Design the pinion that drives a servo's output wheel. Of all the pinions in the train it carries the most: 0.98 N·m at its teeth at stall, both ways, with shocks from the steering.

It turns freely on a fixed-length hardened pin of Ø3. Heights are from the top of the gear below it on the same pin, which turns at another speed. The output wheel has 42 teeth, module 0.6, 20°, shift −0.3, lies between 0.1 and 5.1 mm and has its axis 16.8 mm away. A 3 mm wide steel wheel with a Ø7.00 bore must be fixed to the pinion, with its lower face at 5.5 mm. A bush face closes the room at 8.9 mm. Greased, sealed, 10,000 a year.

With 42 teeth opposite and 16.8 mm between axes, 14 teeth remain for the pinion. A shift of +0.3 keeps them clear of undercut and thickens their roots. The mesh force is 0.98 / 0.0042 = 233 N, about 1,290 MPa on the flanks, so the pinion is 16MnCr5, hobbed, case-hardened and ground.

The teeth are 5.5 mm long and cover the whole output wheel. Beyond them a stub of Ø7.04 is pressed into the wheel's 7.00 bore. The stub lies just inside the tooth roots, which are at Ø7.26, so the hob can run out over it and the tooth ends form the shoulder for the wheel.

The stub is 3.2 mm long and stands 0.2 mm out of the wheel, to run on the bush; 0.2 mm of end play remains. The bore is 3.05, because pressing the wheel on closes it by about 0.015 and it must still turn on the pin.

The model, in FreeCAD:

```python
"""Pinion 3, drawn upside down: z = 0 is the shoulder for its wheel, at 5.5 mm in the brief, and +Z points down to the gear below."""

import math
import FreeCAD as App
import Part
from FreeCAD import Vector

LEAD_IN = 0.3
STAGE_4 = (0.6, 14, 42, 0.3)
BACKLASH, PRESSURE_ANGLE = 0.03, 20
TOPPING_SHIFT = 0.35  # teeth that are shifted further are topped, so that their hardened tips keep a land of 0.45 module
WHEEL_3_W, PINION_3_W, SEAT_3 = 3, 5.5, 7
PRESS, THRUST, BORE_BREAK = 0.04, 0.2, 0.2  # a stub's oversize, how far it stands out of its wheel, the bores' chamfer
PINION_BORE = 3.05  # closes by 0.015 when the stub is pressed into its wheel


def pinion_of(stage):
    """Module, teeth and profile shift."""
    return stage[0], stage[1], stage[3]


def tip_d(module, teeth, shift):
    return module * (teeth + 2 + 2 * min(shift, TOPPING_SHIFT))


def teeth_outline(module, teeth, shift):
    """Involute spur teeth, with a tooth on +X."""
    alpha, pitch_r = math.radians(PRESSURE_ANGLE), module * teeth / 2
    base_r, root_r, tip_r = pitch_r * math.cos(alpha), pitch_r - module * (1.25 - shift), tip_d(module, teeth, shift) / 2
    thickness = module * (math.pi / 2 + 2 * shift * math.tan(alpha)) - BACKLASH
    start_r, step = max(base_r, root_r), 2 * math.pi / teeth

    def polar(r, turn):
        return Vector(r * math.cos(turn), r * math.sin(turn), 0)

    def flank(r, k, side):
        roll = math.acos(min(base_r / r, 1))
        turn = k * step + side * (thickness / (2 * pitch_r) + math.tan(alpha) - alpha - math.tan(roll) + roll)
        return polar(r, turn)

    edges = []
    for k in range(teeth):
        if start_r > root_r:
            edges.append(Part.LineSegment(flank(root_r, k, -1), flank(start_r, k, -1)).toShape())
        edges.append(Part.Arc(*[flank(r, k, -1) for r in (start_r, (start_r + tip_r) / 2, tip_r)]).toShape())
        edges.append(Part.Arc(flank(tip_r, k, -1), polar(tip_r, k * step), flank(tip_r, k, 1)).toShape())
        edges.append(Part.Arc(*[flank(r, k, 1) for r in (tip_r, (start_r + tip_r) / 2, start_r)]).toShape())
        if start_r > root_r:
            edges.append(Part.LineSegment(flank(start_r, k, 1), flank(root_r, k, 1)).toShape())
        edges.append(Part.Arc(flank(root_r, k, 1), polar(root_r, (k + 0.5) * step), flank(root_r, k + 1, -1)).toShape())
    return Part.Face(Part.Wire(edges))


stage = STAGE_4
width = PINION_3_W
seat = SEAT_3
stub = WHEEL_3_W + THRUST

gear = Part.makeCylinder((seat + PRESS) / 2, stub, Vector(0, 0, -stub))
gear = gear.makeChamfer(LEAD_IN, [e for e in gear.Edges if e.CenterOfMass.z < -stub + 0.01])
gear = gear.fuse(teeth_outline(*pinion_of(stage)).extrude(Vector(0, 0, width))).removeSplitter()

sink_r = PINION_BORE / 2 + BORE_BREAK
gear = gear.cut(Part.makeCylinder(PINION_BORE / 2, stub + width + 2, Vector(0, 0, -stub - 1)))
gear = gear.cut(Part.makeCone(0, sink_r, sink_r, Vector(0, 0, width - sink_r)))

result = gear
Part.show(result)
```
